A strobe beacon of 0.6 kg hangs from a submersible's guard by a folded strap, 50 mm high, that needs something flat to bolt to. The guard there is an upright 14 mm tube of stainless 316, and from the axis of the level 14 mm rail on which it stands, it is straight for 28 mm and then bends inboard on an 80 mm centreline radius; the strap has two M4 holes 22 mm inboard of the upright's axis, 6 and 36 mm above the rail's axis, its end stops 13 mm short of that axis, and the beacon's own axis is 134 mm inboard. Both sides of the vehicle get one, 50 a year, to work in the sea with snatches of 2 g.

A flat plate welded by its edge to the upright tube gives the strap its face. I cut it by laser from 3 mm 316, which welds to the guard and stands the sea.

It is 50 mm high, like the strap, and 26 mm wide. Its outer edge runs along the tube and then follows the inside of the bend, so the weld has no gap to fill. At the bottom that edge steps back by 4 mm, up to 8 mm above the rail's axis and then sloping out, to stay clear of the weld between upright and rail.

The load is small: 0.6 kg at 2 g is 12 N, and 127 mm from the tube's face that makes 1.5 N m. Even square to the plate, on a 34 × 3 mm section, it gives about 30 MPa. Two 4.5 mm holes, 30 mm apart, take the strap's M4 screws and stop it from turning. The free corners are rounded.

The model, in CadQuery:

```python
"""Guard tab. Drawn flat: x runs outboard and y up from the vehicle's centre; the upright's axis is at x = 318, the rail's at y = 100."""

import math

import cadquery as cq

TUBE_D = 14
RAIL_X = 318
RAIL_Z = 100
BOW_KNEE = 128
BOW_BEND = 80
TAB_W, TAB_LOW, TAB_HIGH, TAB_T = 26, 96, 146, 3
TAB_HOLE_X = 296
TAB_HOLES_Z = (106, 136)

edge = RAIL_X - TUBE_D / 2
bend = BOW_BEND - TUBE_D / 2
top_x = RAIL_X - BOW_BEND + math.sqrt(bend**2 - (TAB_HIGH - BOW_KNEE) ** 2)

tab = (
    cq.Workplane("XY")
    .moveTo(edge - TAB_W, TAB_LOW)
    .lineTo(edge - 4, TAB_LOW)
    .lineTo(edge - 4, RAIL_Z + 8)
    .lineTo(edge, RAIL_Z + 12)
    .lineTo(edge, BOW_KNEE)
    .tangentArcPoint((top_x, TAB_HIGH), relative=False)  # its edge follows the upright's bend
    .lineTo(edge - TAB_W, TAB_HIGH)
    .close()
    .extrude(TAB_T)
)
tab = tab.edges("|Z").edges("<X").fillet(5)
tab = tab.edges("|Z").edges("<Y").edges(">X").fillet(2)
tab = (
    tab.faces(">Z")
    .workplane(origin=(0, 0, 0))
    .pushPoints([(TAB_HOLE_X, z) for z in TAB_HOLES_Z])
    .hole(2 * 2.25)
)

result = tab
```
